A torch cable runs through a robot's wrist, close past a ring of screw heads that would chafe it. Cover them.

The heads stand on a flat round face of 70 mm diameter; its centre is the datum, with z toward the cable. On the side toward the tool a low step cuts the face off 33 mm from the centre. There are seven M5 heads, 8.5 mm wide and 5 mm high, on a 52 mm circle at 45° steps. In the centre is a reamed 10 mm hole, 9 mm deep. The cable's passage begins at z = 16.

The wrist swings ±125° and the cable slides across your part each time, pressing lightly. There is spatter dust, and no tool reaches in from the front once the wrist is in place. Quantity: 400 a year.

With no access for a driver, the cap has to go on with a push of the hand. A central peg of 9.98 mm, 8 mm long, has a 0.8 mm lead-in and slides into the reamed hole with 0.02 to 0.035 mm of play. Retaining compound holds it, with an activator, because the compound cures slowly on aluminium. A press fit is too tight for a push: a peg of 10.05 mm is at least 0.035 mm over an H7 hole, which gives about 120 MPa on 226 mm² and, at a friction of 0.15, takes some 4 kN where no press reaches.

The heads reach out to 60.5 mm diameter, so the disc is 65 mm across, which clears the step by 0.5 mm. A groove in its underside, from 42 to 62 mm diameter and 5.5 mm deep, clears the heads by 0.5 mm. Because it runs all the way round, the cap can go on at any angle. The disc is 7.5 mm high there, leaving a 2 mm roof.

A step of 44 mm diameter rises to 10 mm, still 6 mm short of the cable's passage. Both outer edges have 1 mm chamfers for the cable to slide over. Every feature is round, so it is turned complete from 6061 bar.

CAD program (CadQuery, mm):

```python
"""Wrist cap."""

import cadquery as cq

LEAD = 0.8  # lead-in chamfer of seats and spigots

OUTPUT_SCREWS_D = 52  # circle of the reducer's output screws
WRIST_CAP_PEG, WRIST_CAP_STEPS = (9.98, 8), ((32.5, 7.5), (22, 10))  # diameter and length of the peg, which retaining compound holds in a reamed 10 mm hole, and the radius and height of each step
GROOVE_WIDTH, GROOVE_DEPTH = 10, 5.5

(flange_r, flange_h), (boss_r, boss_h) = WRIST_CAP_STEPS
peg_d, peg_l = WRIST_CAP_PEG

flange = cq.Workplane("XY").circle(flange_r).extrude(flange_h).faces(">Z").edges().chamfer(1)
boss = (
    cq.Workplane("XY", origin=(0, 0, flange_h))
    .circle(boss_r)
    .extrude(boss_h - flange_h)
    .faces(">Z")
    .edges()
    .chamfer(1)
)
peg = cq.Workplane("XY").circle(peg_d / 2).extrude(-peg_l).faces("<Z").edges().chamfer(LEAD)

# room for the screws' heads
groove = (
    cq.Workplane("XY")
    .circle((OUTPUT_SCREWS_D + GROOVE_WIDTH) / 2)
    .circle((OUTPUT_SCREWS_D - GROOVE_WIDTH) / 2)
    .extrude(GROOVE_DEPTH)
)

result = flange.union(boss).union(peg).cut(groove)
```
